- Job: one half of the split ring nut that drives a drill chuck's three jaws. Heights are along the chuck's axis from the sleeve's front edge, positive toward the jaws' tips.
- Body: the ring turns in a groove from -6 to +6 mm, on a 22 mm core, with about 0.1 mm end play.
- Jaws: toothed backs at 15° to the axis, 1.5 mm axial pitch, right-hand, 60° teeth 0.75 mm deep. Crests lie at 13.97 mm radius at height 0, wider toward the rear. When open, their plain backs begin at +3.6 mm, at 13.4 mm radius, and narrow toward the front.
- Key: 12-tooth bevel pinion on a radial axis at +11.3 mm, meshing from 16 mm radius outward; ratio 2.5 to 1; tooth force 1.1 kN.
- Sleeve: 40 mm bore, behind height 0, holds both halves together.
- Other half: must register with this one, and can't be swapped for a second piece of this kind.
- Thrust on the ring 5.6 kN. Greased. 200,000 a year.

Fifteen bevel teeth, a seat and a split face in one small piece suit powder pressing. I use sintered steel, hardened after threading. The tooth gaps open toward the punch, have root radii of 0.4 mm at the rim and end at a 32 mm collar. A 0.3 mm flat at the outer tips spares the punch.

The teeth taper to the point where key and chuck axes cross, so they mesh along their whole length. One tooth taking 1.1 kN at its tip sees about 290 MPa.

The thread is cut with both halves clamped together, so it runs on across the split. Ahead of it a plain 28 mm mouth clears the open jaws' backs by 0.6 mm.

On the split face, a rib 17.3 mm from the axis and a groove at 18.5 mm on the other side register the pair. The unequal distances stop two A halves from fitting. The seat is 40.065 mm, a press fit in the sleeve, with a shoulder to press against. The half is 11.9 mm long, for the end play.

The part in CadQuery (millimetres):

```python
"""Nut half A."""

from math import cos, radians, sin, tan
import cadquery as cq

FACE_Z = 28
NOSE_L = 22
GROOVE_W = 12
KEY_HOLE_Z = 11.3
EDGE = 0.5
PLAY = 0.1
JAW_ANGLE = 15
JAW_BORE_D = 7
APEX_Z = 40  # where the jaws' axes meet
JAW_PLAY = 0.04
PITCH, FLANK, THREAD_DEPTH, ROOT_W, ROOT_CLEARANCE = 1.5, 30, 0.75, 0.28, 0.1
FIRST_GROOVE_Z = 25.2
CREST_RELIEF = 0.35
GEAR_D, GEAR_TEETH, COLLAR_D = 42, 30, 32
GEAR_TIP_ANGLE = 19  # the teeth of nut and key all taper to the point where their axes meet
GEAR_GAP_DEPTH, GEAR_FLANK, GEAR_ROOT_R = 2.4, 25, 0.4  # at the rim
RIM_LAND = 0.3  # a flat at the teeth's outer tips spares the punch
NUT_MOUTH_D, NUT_MOUTH_L = 28, 2.8  # takes the plain backs of the open jaws
PRESS_FIT = 0.065
VEE_AT, VEE_W, VEE_H = (17.3, 18.5), 1.8, 0.6  # vees register the halves as a crack would, and fit only A to B
SLEEVE_BORE = 40
SLOPE = tan(radians(JAW_ANGLE))
JAW_D, SEAT_D = JAW_BORE_D - JAW_PLAY, SLEEVE_BORE + PRESS_FIT
FEED = PITCH / cos(radians(JAW_ANGLE)) / 360  # of a jaw for each degree of the nut
SHOULDER_Z = FACE_Z - NOSE_L
THRUST_Z = SHOULDER_Z - GROOVE_W
NUT_FRONT_Z, NUT_REAR_Z = SHOULDER_Z - PLAY / 2, THRUST_Z + PLAY / 2
MOUTH_Z = NUT_FRONT_Z - NUT_MOUTH_L
THROAT_Z = MOUTH_Z - PITCH / 2
NUT_GROOVE_Z = (FIRST_GROOVE_Z - PITCH / 2 * (1 + SLOPE * tan(radians(FLANK)))) % PITCH


def crest_r(z):
    """Radius of the cone on which the jaws' crests lie."""
    return (APEX_Z - z) * SLOPE + JAW_D / 2 / cos(radians(JAW_ANGLE)) - CREST_RELIEF


def minor_r(z):
    """Radius of the nut's bore."""
    return crest_r(z) - THREAD_DEPTH


def root_r(z):
    """Radius of the thread's root in the nut."""
    return crest_r(z) + ROOT_CLEARANCE


def turned(*outline):
    """An outline of (r, z), revolved about z."""
    return cq.Workplane("XZ").polyline(outline).close().revolve(360, (0, 0, 0), (0, 1, 0))


def thread_turn(z):
    """One turn of the conical groove, rising from z on the +x side."""
    r, depth = root_r(z), 1.5 * THREAD_DEPTH
    mouth_r, mouth = r - depth, ROOT_W / 2 + depth * tan(radians(FLANK))
    # pitch and height are measured along the cone
    helix = cq.Wire.makeHelix(360 * FEED, 360 * FEED, r, center=cq.Vector(0, 0, z), angle=-JAW_ANGLE)
    return (
        cq.Workplane("XZ")
        .polyline([(r, z - ROOT_W / 2), (r, z + ROOT_W / 2), (mouth_r, z + mouth), (mouth_r, z - mouth)])
        .close()
        .sweep(helix, isFrenet=True)
    )


def half_space(number):
    """The +y side of the nut's split, with a rib at one end and a groove at the other."""
    rib, groove = VEE_AT[number - 1], -VEE_AT[2 - number]
    return (
        cq.Workplane("XY")
        .polyline([(-GEAR_D, 0), (groove - VEE_W / 2, 0), (groove, VEE_H), (groove + VEE_W / 2, 0), (rib - VEE_W / 2, 0),
                   (rib, -VEE_H), (rib + VEE_W / 2, 0), (GEAR_D, 0), (GEAR_D, GEAR_D), (-GEAR_D, GEAR_D)])
        .close()
        .extrude(GEAR_D, both=True)
    )


def geared_half(number, front_z, *outline):
    """Half a gear ring. The outline runs from the nut's throat round to its shoulder."""
    land_r, tip_slope = GEAR_D / 2 - RIM_LAND, tan(radians(GEAR_TIP_ANGLE))
    tip_z = KEY_HOLE_Z - land_r * tip_slope
    point = tip_z - GEAR_GAP_DEPTH + GEAR_ROOT_R - GEAR_ROOT_R / sin(radians(GEAR_FLANK))
    top = (front_z - point) * tan(radians(GEAR_FLANK))

    def gap_section(x):
        """The gap's section at x, drawn from the apex to which it tapers."""
        k = x / land_r
        low, high = k * (point - KEY_HOLE_Z), k * (front_z - KEY_HOLE_Z)
        return (
            cq.Sketch()
            .polygon([(0, low), (k * top, high), (-k * top, high), (0, low)])
            .vertices("<Y")
            .fillet(k * GEAR_ROOT_R)
            .reset()
            .moved(cq.Location(cq.Vector(0, 0, x)))
        )

    gap = (
        cq.Workplane("YZ", origin=(0, 0, KEY_HOLE_Z))
        .placeSketch(gap_section(COLLAR_D / 2), gap_section(1.1 * land_r))  # runs out through the rim
        .loft()
    )
    half = turned(
        (NUT_MOUTH_D / 2, front_z), (NUT_MOUTH_D / 2, MOUTH_Z), *outline, (GEAR_D / 2, 0),
        (GEAR_D / 2, tip_z), (land_r, tip_z), ((KEY_HOLE_Z - front_z) / tip_slope, front_z)
    ).rotate((0, 0, 0), (0, 0, 1), -90)
    for i in range(GEAR_TEETH):
        half = half.cut(gap.rotate((0, 0, 0), (0, 0, 1), 360 / GEAR_TEETH * i))
    return half.intersect(half_space(number))


number = 1

# The halves are pressed singly and threaded as a pair, in place of a cracked ring
half = geared_half(number, NUT_FRONT_Z, (minor_r(THROAT_Z), THROAT_Z), (minor_r(NUT_REAR_Z), NUT_REAR_Z),
                   (SEAT_D / 2 - EDGE / 2, NUT_REAR_Z), (SEAT_D / 2, NUT_REAR_Z + EDGE), (SEAT_D / 2, 0))
for n in range(-5, 3):
    z = NUT_GROOVE_Z + PITCH * (n + (number - 1) / 2)
    half = half.cut(thread_turn(z - PITCH / 4).rotate((0, 0, 0), (0, 0, 1), -90))

result = half
```
